Both antennas of a small drone need a holder at the tail that survives a tumble. Datum: the deck's upper face, on the line between the two tail posts; aft and up positive, in mm.

- Posts: 5 across for 5 at each end and waisted to 4.4 between, at 14.5 either side of the centre line, 21 high, with a plate screwed on top. Neither deck nor plate reaches more than 4.5 behind the posts' line.
- Video antenna: it stands 171 from the underside of its SMA jack's hexagon and must end below 175. The jack is 6.35 across; its hexagon is 8 across flats and 2 thick, and must not turn. It has its own washer and nut. The antenna's coupling nut starts 7 above the hexagon's underside and needs room for a spanner.
- Control antenna: 152 wide, laid crosswise, with a hub 4 across. Keep it 15 below the blades, which sweep from 14 upward. The ground is at -15.
- Thin leads reach both from the front.
- 2,000 a year.

A tumble loads long antennas sideways, so the holder should yield and spring back: it is moulded in TPU. Two sleeves with 4.8 mm bores grip the posts' 5 mm ends, and the plate on top traps them. No screws are needed.

The jack's foot lies 13 mm up, so an upright antenna would end at 184 mm. Leaning it back 34 degrees brings the end to about 157 mm. A pocket holds two flats of the hexagon against turning. The boss ends 3 mm below the coupling nut and leaves 2 mm of rubber for the jack's nut to clamp. The hood's flat top lies 19 mm above the deck, 2 mm under the plate, and buries the boss's front rim. With the top at 18 mm the rim would stand up to 0.6 mm clear of it: the slit would be an undercut in the mould, and would run back to the pocket's front corner, where almost no rubber would be left and a tumble could start a tear. At 19 mm there is no slit, and 1 mm of rubber lies over that corner.

The control antenna snaps up into a clip 34 mm long, 9 mm below the deck. That is over 20 mm under the blades, and the clip clears the ground by 3.2 mm.

The leads run under a hood with 3 mm side walls, open at the front. Its flanks have 1 degree of draft, and the open front leans 4 degrees so that the mould shuts on a slope. The rear wall has a 12 x 9 mm window.

The part in CadQuery (millimetres):

```python
"""Tail mount. y runs aft and z up, but from an origin on the ground: the brief's datum lies at (0, 62.5, 15)."""

import math
import cadquery as cq

HEAD_H = 3  # the drone stands on screw heads of this height
PLATE_T = 3
ARM_T = 6
SHORT_POST = 21
Z_LOWER = HEAD_H
Z_ARM = Z_LOWER + PLATE_T
Z_MIDDLE = Z_ARM + ARM_T
Z_DECK = Z_MIDDLE + PLATE_T
Z_TOP = Z_DECK + SHORT_POST
TAIL_POST = (14.5, 62.5)
POST_D = 5
SLEEVE_D, HOOD_HALF, HOOD_WALL, TAIL_DRAFT = 8.6, 13.3, 3, 1
MOUTH_LEAN = 4  # the hood's open front, between the sleeves, leans so that the mould's halves shut on a slope
TAIL_GRIP = 0.2  # its soft bores are so much smaller than what they hold
ANTENNA_FOOT, ANTENNA_LEAN = (72.2, 28), 34  # the underside of the SMA boss
BOSS_D, BOSS_H = 14, 4  # the boss ends under the antenna's coupling nut, which a spanner must reach
SMA_D = 6.35
SMA_AF = 8
SMA_HEX_H = 2
HOOD_WINDOW_W, HOOD_WINDOW_H, HOOD_WINDOW_Z = 12, 9, 16.5
DIPOLE_Y = 85.5
DIPOLE_Z = 6
DIPOLE_HUB = 4
CLIP_D = 7
CLIP_L = 34
CLIP_MOUTH = 3.2


def pairs(*points):
    return [(side * x, y) for x, y in points for side in (-1, 1)]


def outline(corners):
    """A closed side profile from corners (y, z, radius), the first of which is sharp."""
    profile = cq.Workplane("YZ").moveTo(*corners[0][:2])
    for before, (y, z, r), after in zip(corners, corners[1:], [*corners[2:], corners[0]]):
        if not r:
            profile = profile.lineTo(y, z)
            continue
        at = cq.Vector(y, z)
        a, b = (cq.Vector(*before[:2]) - at).normalized(), (cq.Vector(*after[:2]) - at).normalized()
        half = a.getAngle(b) / 2
        start, end = at + a * (r / math.tan(half)), at + b * (r / math.tan(half))
        middle = at + (a + b).normalized() * (r / math.sin(half) - r)
        profile = profile.lineTo(start.x, start.y).threePointArc((middle.x, middle.y), (end.x, end.y))
    return profile.close()


LEAN = math.radians(ANTENNA_LEAN)
ANTENNA_AT = cq.Plane(origin=(0, *ANTENNA_FOOT), xDir=(1, 0, 0), normal=(0, math.sin(LEAN), math.cos(LEAN)))
HOOD_TOP, CLIP_FRONT = Z_TOP - 2, DIPOLE_Y - CLIP_D / 2  # the top buries the boss's front rim, which would else be an undercut
HOOD_FOOT = [(68.5, Z_DECK, 0), (72, 19, 2), (CLIP_FRONT + 0.2, DIPOLE_Z, 0)]  # the lower edge of the side walls


def boss_plane(aft):
    """(y, z) on the underside of the boss, so far aft of its axis."""
    return ANTENNA_FOOT[0] + aft * math.cos(LEAN), ANTENNA_FOOT[1] - aft * math.sin(LEAN)


def hood_mouth(z):
    """(y, z) on the hood's front edge."""
    return TAIL_POST[1] - (HOOD_TOP - z) * math.tan(math.radians(MOUTH_LEAN)), z


def hood_solid(side, foot_half):
    """A side profile between two flanks that lean inward by the draft."""
    flanks = cq.Workplane("XY").rect(2 * foot_half, 4 * DIPOLE_Y).extrude(Z_TOP, taper=TAIL_DRAFT)
    return outline(side).extrude(foot_half, both=True).intersect(flanks)


def hood_room():
    ceiling = boss_plane(-4.5)
    return hood_solid([(*hood_mouth(1), 0), (CLIP_FRONT + 0.3, 1, 0), (CLIP_FRONT + 0.1, DIPOLE_Z + 4, 0), (*boss_plane(9.5), 2), (*ceiling, 0),
                       (*hood_mouth(ceiling[1]), 0)], HOOD_HALF - HOOD_WALL)


def clip_room():
    """The dipole's seat, open downward"""
    mouth = CLIP_MOUTH / 2
    seat = cq.Workplane("YZ", origin=(0, DIPOLE_Y, DIPOLE_Z)).circle((DIPOLE_HUB - TAIL_GRIP) / 2).extrude(CLIP_L / 2, both=True)
    entry = (
        cq.Workplane("YZ", origin=(0, DIPOLE_Y, DIPOLE_Z))
        .polyline([(-mouth, 0), (-mouth, -1.6), (-mouth - 1, -4), (mouth + 1, -4), (mouth, -1.6), (mouth, 0)])
        .close()
        .extrude(CLIP_L / 2, both=True)
    )
    notch = cq.Workplane("XY", origin=(0, CLIP_FRONT + 1, DIPOLE_Z + 1.5)).rect(4, 4).extrude(-5.5)
    return seat.union(entry).union(notch)


def hood_window():
    """Through the rear wall, narrower outward by the draft."""
    return (
        cq.Workplane("ZX", origin=(0, CLIP_FRONT - 4, HOOD_WINDOW_Z))
        .placeSketch(cq.Sketch().rect(HOOD_WINDOW_H, HOOD_WINDOW_W).vertices().fillet(3))
        .extrude(CLIP_L, taper=TAIL_DRAFT)
    )


def jack_pocket():
    """Holds the jack's hexagon by two flats against turning. It opens straight downward, so its front corner is drawn out."""
    flat, corner, drawn_out = SMA_AF / 2, SMA_AF / math.sqrt(3), SMA_HEX_H * math.tan(LEAN)
    ceiling = (
        cq.Workplane(ANTENNA_AT)
        .workplane(offset=SMA_HEX_H)
        .polyline([(0, -corner - drawn_out), (flat, -corner / 2 - drawn_out), (flat, corner / 2),
                   (0, corner), (-flat, corner / 2), (-flat, -corner / 2 - drawn_out)])
        .close()
        .val()
    )
    return cq.Workplane(obj=cq.Solid.extrudeLinear(ceiling, [], cq.Vector(0, 0, -2 * SMA_HEX_H)))


def jack_hole():
    return cq.Workplane(ANTENNA_AT).workplane(offset=SMA_HEX_H).circle(SMA_D / 2 + 0.1).extrude(BOSS_H - SMA_HEX_H)


hood = hood_solid([(*hood_mouth(Z_DECK), 0), *HOOD_FOOT, (DIPOLE_Y + 2.8, DIPOLE_Z, 0), (DIPOLE_Y - 1.5, 23, 10), (70, HOOD_TOP, 4), (*hood_mouth(HOOD_TOP), 0)], HOOD_HALF)
clip = cq.Workplane("YZ", origin=(0, DIPOLE_Y, DIPOLE_Z)).circle(CLIP_D / 2).extrude(CLIP_L / 2, both=True)
mount = hood.union(clip).cut(hood_room()).cut(clip_room()).cut(hood_window())

posts = cq.Workplane("XY", origin=(0, 0, Z_DECK)).pushPoints(pairs(TAIL_POST))
sleeves = posts.circle(SLEEVE_D / 2).extrude(SHORT_POST, taper=TAIL_DRAFT)
bores = (
    cq.Workplane("XY", origin=(0, 0, Z_DECK))
    .pushPoints(pairs(TAIL_POST))
    .circle((POST_D - TAIL_GRIP) / 2)
    .extrude(SHORT_POST)
)
mount = mount.union(sleeves).cut(bores)

# the boss tapers by more than it leans, so that its aft side has no undercut
boss = (
    cq.Workplane(ANTENNA_AT)
    .workplane(offset=SMA_HEX_H)
    .circle(BOSS_D / 2)
    .extrude(BOSS_H - SMA_HEX_H, taper=ANTENNA_LEAN + TAIL_DRAFT)
)
mount = mount.union(boss).cut(jack_pocket()).cut(jack_hole())

result = mount
```
